- The shaft joins a flat motor's rotor to the input of a strain wave gear, in a robot joint.
- Datum: its axis, z = 0 at the end of the gear's input hub that faces away from the motor.
- Input hub: 11 mm bore, z = 0 to 15.2, with a keyway for a 4 x 4 x 10 mm key. A 2 mm spacer follows.
- Two ball bearings, 12 mm bore, z = 17.2 to 27.2, in a fixed plate. Above them the retaining parts leave an 18 mm opening.
- Brake hub and rotor hub: 10 mm bores, stacked from z = 38.3 to 42, held by three M3 screws on a 20 mm circle. Below z = 38.3 the brake hub has a 29 mm bore.
- An angle sensor reads a magnet, 6 x 2.5 mm and magnetised across its diameter, whose base lies at z = 41.
- Torque 1.72 N m, speed 2,250 rpm. Everything must be clamped without end play.

Everything on this shaft is stacked from two ends, so the diameters step up towards a flange: 11, 12 and 14 mm, then 28 mm. The flange lies inside the brake hub's 29 mm bore and is 3 mm thick, tapped M3 in three places. Beyond it a 10 mm pilot centres both hubs.

The 14 mm shoulder at z = 27.2 stops the bearings. A single M4 end screw pulls gear hub, spacer and inner rings against it. For that to work the shaft must end short of the washer, so it starts at z = 0.3.

The key sees 1.72 / 0.0055 = 313 N. Its slot is 2.5 mm deep and leaves 1 mm of metal over the M4 thread, the thinnest place.

I turn it from 303 stainless. It cuts freely, and being almost non-magnetic it doesn't short the field of the magnet, which sits in a 6.1 mm pocket 2 mm deep.

The model, in build123d:

```python
"""Rotor shaft."""

from build123d import *

FIT = 0.02
EDGE = 0.5  # lead-in chamfers
WAVE_BORE = 11
Z_WAVE = 15.2
BALL_BORE = 12
BALL_W = 5
Z_BALLS = 17.2
Z_BALLS_TOP = Z_BALLS + 2 * BALL_W
SHAFT_SHOULDER, SHAFT_FLANGE, Z_SHAFT_FLANGE, SHAFT_PILOT = 14, 28, (35.3, 38.3), 10
KEY, KEY_L, KEY_DEPTH, Z_KEY = 4, 10, 2.5, 8  # DIN 6885 A
HUB_PCD = 20
HUB_N = 3
MAGNET_SEAT = 6.1
Z_MAGNET = 41
Z_SHAFT = (0.3, 43)  # it stops short of the washer, so that the end screw clamps hub, spacer and bearings
HUB_HOLES = PolarLocations(HUB_PCD / 2, HUB_N).locations
SHAFT_THREAD = (4, 11)


def half_section(*corners):
    """Half the section of a turned piece, from corners (diameter, z) or (diameter, z, chamfer)."""
    with BuildSketch() as section:
        Polygon(*[(d / 2, z) for d, z, *_ in corners], align=None)
        for d, z, size in (corner for corner in corners if len(corner) == 3):
            chamfer(section.vertices().sort_by_distance((d / 2, z, 0))[0], size)
    return Plane.XZ * section.sketch


(end, top), step, (under, seat) = Z_SHAFT, Z_WAVE + Z_SHAFT[0], Z_SHAFT_FLANGE
with BuildPart() as shaft:
    revolve(half_section(
        (0, end), (WAVE_BORE - FIT, end, EDGE), (WAVE_BORE - FIT, step), (BALL_BORE, step, 0.3), (BALL_BORE, Z_BALLS_TOP), (SHAFT_SHOULDER, Z_BALLS_TOP),
        (SHAFT_SHOULDER, under), (SHAFT_FLANGE, under, 0.3), (SHAFT_FLANGE, seat, 0.3), (SHAFT_PILOT - FIT, seat), (SHAFT_PILOT - FIT, top, EDGE), (0, top)), Axis.Z)
    with Locations((0, 0, top)):
        Hole(MAGNET_SEAT / 2, top - Z_MAGNET)
    with Locations((0, 0, end)):
        Hole(SHAFT_THREAD[0] / 2, SHAFT_THREAD[1])
    with Locations(*HUB_HOLES):
        Hole(3 / 2)
    with BuildSketch(Plane.XZ.offset(KEY_DEPTH - WAVE_BORE / 2)):
        with Locations((0, Z_KEY)):
            SlotOverall(KEY_L, KEY, rotation=90)
    extrude(amount=-WAVE_BORE, mode=Mode.SUBTRACT)

result = shaft.part
```
